An 80 mm cooling fan bolts straight onto a braking resistor that can reach 150 °C. Its frame is aluminium and its rotor plastic, so I want something between the two that keeps the heat back without blocking the air.

The fan's frame is 80 × 80 mm with a 76.4 mm air opening, and four M4 screws on a 71.5 mm square pass through it into the resistor. They are 40 mm long. The fan is 25 mm thick and they need about 11 mm of thread, so there are 4 mm for this part. The screws clamp it for years, hot and cold, with damp outdoor air blowing through. One per machine, 200 a year.

Clamped at 150 °C, most plastics would creep and let the screws go loose. Phenolic laminate stays hard at that heat if it is made with glass fabric and rated for at least 150 °C, and it conducts poorly, so it suits both needs. The order must name that grade, as the common paper and cotton ones are good for only about 120 °C. The laminate comes as sheet, and 200 a year are quickly milled from it without a tool to pay for.

The plate uses the full 4 mm. About 1,740 mm² touch the fan; at 0.3 W/mK and 100 K across it, some 13 W get through, which the fan's own air carries away.

Its outline matches the fan's frame, 80 × 80 mm with 4.2 mm corners. The opening is 75.4 mm, 0.5 mm smaller all round than the fan's, so the edge of the frame is covered too and the air hardly notices. That leaves 2.3 mm at the middle of each side, while the clamping is done at the broad corners, through four 4.5 mm holes.

The model, in CadQuery:

```python
"""Fan shield."""

import cadquery as cq

FAN_S = 80
FAN_PITCH = 71.5
FAN_BORE = 76.4
FAN_SHIELD_T = 4
CLEAR = {3: 3.4, 4: 4.5, 5: 5.5, 6: 6.6}
FAN_SCREWS = [(a * FAN_PITCH / 2, b * FAN_PITCH / 2) for a in (-1, 1) for b in (-1, 1)]


def make_fan_shield():  # it keeps the resistor's heat out of the fan
    return (
        cq.Workplane("XY")
        .box(FAN_S, FAN_S, FAN_SHIELD_T, centered=(True, True, False))
        .edges("|Z")
        .fillet(4.2)
        .faces(">Z")
        .workplane(origin=(0, 0, 0))
        .hole(FAN_BORE - 1)
        .pushPoints(FAN_SCREWS)
        .hole(CLEAR[4])
    )


result = make_fan_shield()
```
